We need the base of a swivelling machine vise, 1,500 a year. Datum: centre of the underside, z up, x along the table's slot.

Below is a machine table with a 14 mm T-slot. Two M12 bolts in that one slot hold the base, and tenons must line it up with the slot. It may cover 280 × 220 mm.

Above, at z=33, sits a saddle with a flat foot of 87 mm radius and a spigot 75.95 mm in diameter and 8 mm long. It turns through a full circle. Two M12 × 40 bolts clamp it at 69 mm radius, on opposite sides. Their square heads are 22 mm wide and 8 mm high, and the saddle, washer and nut use 25 mm of their length. Each pulls up to 15 kN. A pointer on the saddle's rim, just above z=33, must read the angle to 1°. Expect coolant and chips.

A full circle rules out slots with ends, so the bolt heads run in a circular T-slot at 69 mm radius: neck 14 mm wide and 10 mm deep, chamber 25 × 11 mm, with 12 mm of iron left below, or 8 mm over the keyway. A gate from the bore lets in the cutter and the bolts. It lies 20° off the ears, so with the bolts square to the ears, or turned 30, 45 or 90° from there, no head stands over it.

Grey iron, sand cast, suits this broad, thick shape. The flange is 12 mm thick, 250 mm long and 194 mm wide, with a 14 mm open slot in each ear for the table bolts. A keyway 14 mm wide and 4 mm deep runs in line with them, with two M5 holes for tenons.

The 76 mm bore centres the spigot with 0.05 mm of play, and its chamfered mouth lets the saddle lie flat. The rim slopes from 92.5 to 87 mm radius, facing the reader. There 1° is about 1.5 mm, enough for milled ticks in three lengths. With ticks alone the pointer couldn't tell 30° from 40°, so each 10° tick has its figure below it, 4 mm high and engraved 0.3 mm deep, where 9 mm of the rim's height is free. The figures rise anticlockwise from 0 to 350, with 0 at 280° anticlockwise from x, under the pointer when the vise lies along the table's slot.

The part in FreeCAD (millimetres):

```python
"""Base."""

import FreeCAD as App
import Part
from FreeCAD import Vector
from math import atan, atan2, cos, degrees, hypot, radians, sin, sqrt, tan

draft = 1.5
pitches = {5: 0.8, 6: 1, 10: 1.5, 12: 1.75, 14: 2}
base_l, base_r, ear_w, ear_r, flange_h, edge_r = 250, 97, 80, 5, 12, 2
ear_slot, ear_x = 14, 111  # for M12 table bolts
keyway_h, tenon_x, tenon_tap = 4, 87, (5, 8)  # keyway 14 H7 in line with the ears, tapped for tenons that suit the table's DIN 650 slot
base_h, rim_r, rim_h, foot_r = 33, 92.5, 18, 87
pilot_d = 76
pilot_chamfer = 1
cast_hole_d = 70
bolt_r = 69
base_slot = (14, 10, 25, 11)  # neck width and depth, chamber width and height; a DIN 650 T-slot 14 with a shallower neck
gate_angle = 20  # away from where the bolts stand at 0, 30, 45 and 90 degrees
rim_ticks = (3, 4.5, 6)  # lengths at 1, 5 and 10 degrees
rim_tick_d, rim_tick_depth = 1, 0.1  # milled, and so wider than rolled lines
zero_angle = 280  # under the saddle's pointer when the vise lies along the table's slot
figure_h, figure_w, figure_line, figure_depth = 4, 2.2, 0.5, 0.3  # engraved below the 10 degree ticks
figure_step = 2  # degrees from one digit to the next
# Straight strokes of the digits 0 to 9, from corner to corner: 0 and 1 at the foot, 2 and 3 halfway up, 4 and 5 at the top
figure_strokes = (
    "01 04 15 45", "15", "01 02 23 35 45", "01 15 23 45", "15 23 24",
    "01 13 23 24 45", "01 04 13 23 45", "15 45", "01 04 15 23 45", "01 15 23 24 45",
)

origin, z_axis = Vector(0, 0, 0), Vector(0, 0, 1)


def polar(r, angle):
    return Vector(r * cos(radians(angle)), r * sin(radians(angle)), 0)


def tick_length(degree, lengths):
    return lengths[(degree % 5 == 0) + (degree % 10 == 0)]


def tapped(d, depth):
    """Blind tapped hole up from z = 0, drilled three pitches deeper."""
    drilled = Part.makeCylinder((d - pitches[d]) / 2, depth + 3 * pitches[d])
    return Part.makeCylinder(d / 2, depth).fuse(drilled)


def base_outline(z, inset):
    """Outline at height z, drawn in by inset all round."""
    touch = degrees(atan2(ear_w, base_l)) + degrees(atan2(sqrt(hypot(base_l, ear_w) ** 2 / 4 - base_r**2), base_r))
    # Centre of an ear's corner radius
    x = base_l / 2 - ear_r
    y = (base_r - ear_r - x * cos(radians(touch))) / sin(radians(touch))
    arcs = [
        (Vector(x, y, z), ear_r - inset, 0, touch),
        (Vector(0, 0, z), base_r - inset, touch, 180 - touch),
        (Vector(-x, y, z), ear_r - inset, 180 - touch, 180),
        (Vector(-x, -y, z), ear_r - inset, 180, 180 + touch),
        (Vector(0, 0, z), base_r - inset, 180 + touch, 360 - touch),
        (Vector(x, -y, z), ear_r - inset, 360 - touch, 360),
    ]
    edges = []
    for i, (centre, r, start, end) in enumerate(arcs):
        next_centre, next_r, next_start, _ = arcs[(i + 1) % len(arcs)]
        edges.append(Part.makeCircle(r, centre, z_axis, start, end))
        edges.append(Part.makeLine(centre + polar(r, end), next_centre + polar(next_r, next_start)))
    return Part.Wire(edges)


def rim_tick(length):
    """Where a tick on the bevel starts, and its run up to the top face."""
    slope = (rim_r - foot_r) / (base_h - rim_h)
    start = Vector(foot_r + length * slope + rim_tick_d / 2 - rim_tick_depth, 0, base_h - length)
    return start, Vector(-slope * (length + 1), 0, length + 1)


def figure(strokes):
    """A digit on the bevel at 0 degrees, midway between the long ticks and the bevel's foot."""
    slope = (rim_r - foot_r) / (base_h - rim_h)
    drop = (base_h - rim_h + rim_ticks[-1]) / 2
    half_w, half_h = (figure_w - figure_line) / 2, (figure_h - figure_line) / 2
    corners = [(y, z) for z in (-half_h, 0, half_h) for y in (-half_w, half_w)]
    boxes = []
    for start, end in strokes.split():
        (y0, z0), (y1, z1) = corners[int(start)], corners[int(end)]
        boxes.append(
            Part.makeBox(
                2 * figure_depth, y1 - y0 + figure_line, z1 - z0 + figure_line,
                Vector(-figure_depth, y0 - figure_line / 2, z0 - figure_line / 2),
            )
        )
    digit = boxes[0]
    for box in boxes[1:]:
        digit = digit.fuse(box)
    digit = digit.removeSplitter().Solids[0]
    digit = digit.rotated(origin, Vector(0, 1, 0), -degrees(atan(slope)))
    return digit.translated(Vector(foot_r + drop * slope, 0, base_h - drop))


def cast_hole():
    r, h = cast_hole_d / 2, 1.5 * base_h
    return Part.makeCone(r, r + h * tan(radians(draft)), h, Vector(0, 0, -base_h / 4))


neck_w, neck_h, room_w, room_h = base_slot
ticks = {}
for length in rim_ticks:
    start, run = rim_tick(length)
    outline = Part.Wire(Part.makeCircle(rim_tick_d / 2, start, z_axis))
    ticks[length] = Part.Face(outline).extrude(run)

rim = Part.makeCylinder(rim_r, rim_h - flange_h, Vector(0, 0, flange_h)).fuse(
    Part.makeCone(rim_r, foot_r, base_h - rim_h, Vector(0, 0, rim_h))
)
flange = Part.makeLoft(
    [base_outline(0, 0), base_outline(flange_h, flange_h * tan(radians(draft)))], True, True
)
top_edges = [edge for edge in flange.Edges if edge.BoundBox.ZMin > flange_h / 2]
base = flange.makeFillet(edge_r, top_edges).fuse(rim)
base = base.cut(cast_hole())
base = base.cut(Part.makeCylinder(pilot_d / 2, neck_h, Vector(0, 0, base_h - neck_h)))
base = base.cut(
    Part.makeCone(pilot_d / 2, pilot_d / 2 + pilot_chamfer, pilot_chamfer, Vector(0, 0, base_h - pilot_chamfer))
)

slot = Part.makeCylinder(ear_slot / 2, flange_h, Vector(ear_x, 0, 0)).fuse(
    Part.makeBox(base_l - 2 * ear_x, ear_slot, flange_h, Vector(ear_x, -ear_slot / 2, 0))
)
for angle in (0, 180):
    base = base.cut(slot.rotated(origin, z_axis, angle))
base = base.cut(Part.makeBox(base_l, ear_slot, keyway_h, Vector(-base_l / 2, -ear_slot / 2, 0)))
for side in (-1, 1):
    base = base.cut(tapped(*tenon_tap).translated(Vector(side * tenon_x, 0, keyway_h)))

# Cutter and bolts enter the circular T-slot through a gate from the bore
for width, top, depth in ((neck_w, base_h, neck_h), (room_w, base_h - neck_h, room_h)):
    bottom = Vector(0, 0, top - depth)
    ring = Part.makeCylinder(bolt_r + width / 2, depth, bottom).cut(
        Part.makeCylinder(bolt_r - width / 2, depth, bottom)
    )
    gate = Part.makeBox(bolt_r, width, depth, Vector(0, -width / 2, top - depth))
    base = base.cut(ring.fuse(gate.rotated(origin, z_axis, gate_angle)))
base = base.removeSplitter()

base = base.cut(
    Part.makeCompound([ticks[tick_length(a, rim_ticks)].rotated(origin, z_axis, a) for a in range(360)])
)

# Figures rise anticlockwise from zero, each digit square to the bevel
digits = [figure(strokes) for strokes in figure_strokes]
figures = []
for a in range(0, 360, 10):
    label = str(a)
    for place, digit in enumerate(label):
        angle = zero_angle + a + figure_step * (place - (len(label) - 1) / 2)
        figures.append(digits[int(digit)].rotated(origin, z_axis, angle))
base = base.cut(Part.makeCompound(figures))

result = base
Part.show(result)
```
